- Front post of a wafer scriber, holding three rods.
- Datum: table surface, cut line (x = 0), post's inner face. M4 screws come up 7.5 mm in front of it, at x = -19 and 7.
- Slide rod: 8 mm, x = -16.5, 63 mm up, entering 5 mm, its end tapped M4. A barbed cap, 14.3 x 3 mm, closes the front.
- Left lower rod: an eccentric collar with a 6.46 x 8 mm shank, x = -5.5, 20.2 mm up, turned to adjust and then locked.
- Right lower rod: a nylon seat 7.5 mm wide and 11 mm long, with a 4 mm peg behind, 1 mm below the rod's axis. Rod axis x = 5.5, 20.5 mm up; the rod lifts out upward.
- The head tips about the slide rod and must land on the post, 8 mm above that axis. Above the axis, the post stays within 11.7 mm of it.
- Load: 138 N sideways from the slide rod, 88 N opposite from a lower rod.
- Isopropanol, glass dust. 200 yearly.

Three rods have to keep their spacing, so I mill the post from one block of 6061-T6 and cut all three seats from the inner face. The block is anodised.

The depth is 15 mm: 5 mm of rod seat, a 4.8 mm web for the rod's screw to pull against, and a 5.2 mm recess for screw head and cap. A 2.5 mm cross hole lets a pin lever the cap out.

The collar turns in a 6.5 mm bore, and an M4 set screw from the back locks it. The nylon seat lies in a slot open at the top, so the rod can leave.

The flat top, 71 mm up, stops the tipped head. Its back corner has a 2.5 mm chamfer; left sharp, it would reach 12.8 mm from the rod's axis and foul the head.

Strength decides little. Above the foot, 138 x 39.5 / 1800 is 3 MPa. Two M4 threads in the base, 26 mm apart, take the table screws.

The part in CadQuery (millimetres):

```python
"""Front upright."""

from math import radians, tan
import cadquery as cq

UPRIGHT_T = 15
UPRIGHT_H = 71
FOOT_H = 23.5
BACK_X, CROWN_X, TOE_X, SLOPE = -26.5, -8, 15, 10
CROWN_R, ROOT_R, UPRIGHT_CHAMFER = 7, 6, 2.5
BOLT_XS = (-19, 7)
BOLT_THREAD = 9
BOLT_DRILL = 12
M4 = 4
M4_CORE = 3.3
M4_CLEAR = 4.5
BUTTON_H = 2.2
ROD_D, ROD_X, ROD_H = 8, -16.5, 63
ROD_SEAT = 5
CAP_D = 14.2
CAP_T = 3
CAP_BORE = CAP_T + BUTTON_H  # the cap lies on the screw's head
PRY_D, PRY_Y = 2.5, 3.8  # a pin through the upright's back levers the cap out
HOLDER_T = 5
BAR_H = 20.5
SLEEVE_D = 6
HOLDER_PLAY = 0.03  # the cutter holder's play between the lower rods, set at each end by turning the left rod's eccentric collar
BAR_X = (HOLDER_T + HOLDER_PLAY + SLEEVE_D) / 2
COLLAR_SEAT_D = 6.5
COLLAR_HOLE = 9
ECCENTRIC = 0.3
COLLAR_SCREW_Y = 4.5
COLLAR_SCREW_SUNK = 8
SEAT_W = 7.5
SEAT_L = 11
PEG_D, PEG_L, PEG_DROP = 4, 2.5, 1  # a peg in the slot's end holds the seat down


def upright_blank():
    root_x = CROWN_X + (UPRIGHT_H - FOOT_H) * tan(radians(SLOPE))
    toe, root, crown, back = (TOE_X, FOOT_H), (root_x, FOOT_H), (CROWN_X, UPRIGHT_H), (BACK_X, UPRIGHT_H)
    blank = (
        cq.Workplane("XZ")
        .polyline([(BACK_X, 0), (TOE_X, 0), toe, root, crown, back])
        .close()
        .extrude(UPRIGHT_T)
    )

    def corner_edge(corner):
        return cq.selectors.NearestToPointSelector((corner[0], -UPRIGHT_T / 2, corner[1]))

    for corner, radius in ((root, ROOT_R), (crown, CROWN_R)):
        blank = blank.edges(corner_edge(corner)).fillet(radius)
    for corner in (toe, back):
        blank = blank.edges(corner_edge(corner)).chamfer(UPRIGHT_CHAMFER)
    return blank


def bore(plane, origin, diameter, depth):
    return cq.Workplane(plane, origin=origin).circle(diameter / 2).extrude(depth)


seat_slot = (
    cq.Workplane("XZ")
    .center(BAR_X, BAR_H + SEAT_W / 2)
    .slot2D(2 * SEAT_W, SEAT_W, 90)
    .extrude(SEAT_L)
)
collar_screw = (BACK_X, -COLLAR_SCREW_Y, BAR_H - ECCENTRIC)
bolts = cq.Workplane("XY").pushPoints([(x, -UPRIGHT_T / 2) for x in BOLT_XS])

post = (
    upright_blank()
    .cut(seat_slot)
    .cut(bore("XZ", (BAR_X, 0, BAR_H - PEG_DROP), PEG_D, SEAT_L + PEG_L))
    .cut(bore("XZ", (ROD_X, 0, ROD_H), ROD_D, ROD_SEAT))
    .cut(bore("XZ", (-BAR_X, 0, BAR_H - ECCENTRIC), COLLAR_SEAT_D, COLLAR_HOLE))
    .cut(bore("YZ", collar_screw, M4, -BAR_X - BACK_X))
    .cut(bore("YZ", collar_screw, M4_CLEAR, COLLAR_SCREW_SUNK))
    .cut(bore("YZ", (BACK_X, PRY_Y - UPRIGHT_T, ROD_H), PRY_D, ROD_X - BACK_X))
    .cut(bore("XZ", (ROD_X, 0, ROD_H), M4_CLEAR, UPRIGHT_T))
    .cut(bore("XZ", (ROD_X, -UPRIGHT_T, ROD_H), CAP_D, -CAP_BORE))
    .cut(bolts.circle(M4 / 2).extrude(BOLT_THREAD))
    .cut(bolts.circle(M4_CORE / 2).extrude(BOLT_DRILL))
)

result = post
```
